Twenty arc magnets have to be bonded to a servo motor's rotor at the right angles, and this piece sets those angles. The steel core is 96 mm across. The magnets stand on it in two rows of ten, 1.5 mm apart along the axis; each is 31° wide, 20.5 mm long and 4 mm thick, and the second row is turned 3° from the first to reduce cogging. Glass-fibre tape is wound over the magnets at 104 mm diameter and cured hot. The magnets are not yet magnetised when they are laid in, the rotor later turns at 3000 rpm at about 100 °C, and 20,000 cages are used a year.

A fixture could set the twenty magnets, but it would have to stay on each rotor until the bond has cured. A moulded ring simply stays in place. PPS-GF40 stands the cure and the rotor's heat.

The ring is 1.5 mm thick and fills the space between the rows. It has 0.1 mm of play to the core and ends flush with the magnets at 104 mm, so the tape lies on an even surface.

Ten fingers on each side stand in the 5° gaps between magnets. At their inner edge the gap is 4.2 mm and the finger 4.1 mm wide. The fingers of one side are turned 3° to those of the other, which builds in the skew.

The fingers are only 8 mm long. With 0.55° of draft they lose 0.08 mm a side over that length; over a whole magnet they would lose 0.2 mm and guide less well. The tool parts at a face of the ring.

CAD program (CadQuery, mm):

```python
"""Magnet cage. A ring between the two rows of magnets. Its fingers set the pitch of each row, and the skew between them."""

import cadquery as cq

POLES = 10
MAGNET_T = 4
MAGNET_ARC = 31
SKEW = 3
CAGE_WEB, CAGE_PLAY, FINGER_L, FINGER_W = 1.5, 0.1, 8, 4.1
CORE_D = 96

CAGE_R, CAGE_T = CORE_D / 2 + CAGE_PLAY, MAGNET_T - CAGE_PLAY
FINGER_R, FINGER_ANGLE = CAGE_R + CAGE_T / 2, (MAGNET_ARC + 360 / POLES) / 2


def fingers(start_angle):
    """A row of fingers, standing on the XY plane."""
    return (
        cq.Workplane("XY")
        .polarArray(FINGER_R, start_angle, 360, POLES)
        .rect(CAGE_T - 0.2, FINGER_W)
        .extrude(FINGER_L, taper=0.55)
    )


cage = cq.Workplane("XY").circle(CAGE_R + CAGE_T).circle(CAGE_R).extrude(CAGE_WEB)
cage = cage.union(fingers(FINGER_ANGLE).mirror("XY"))
cage = cage.union(fingers(FINGER_ANGLE + SKEW).translate((0, 0, CAGE_WEB)))

result = cage
```
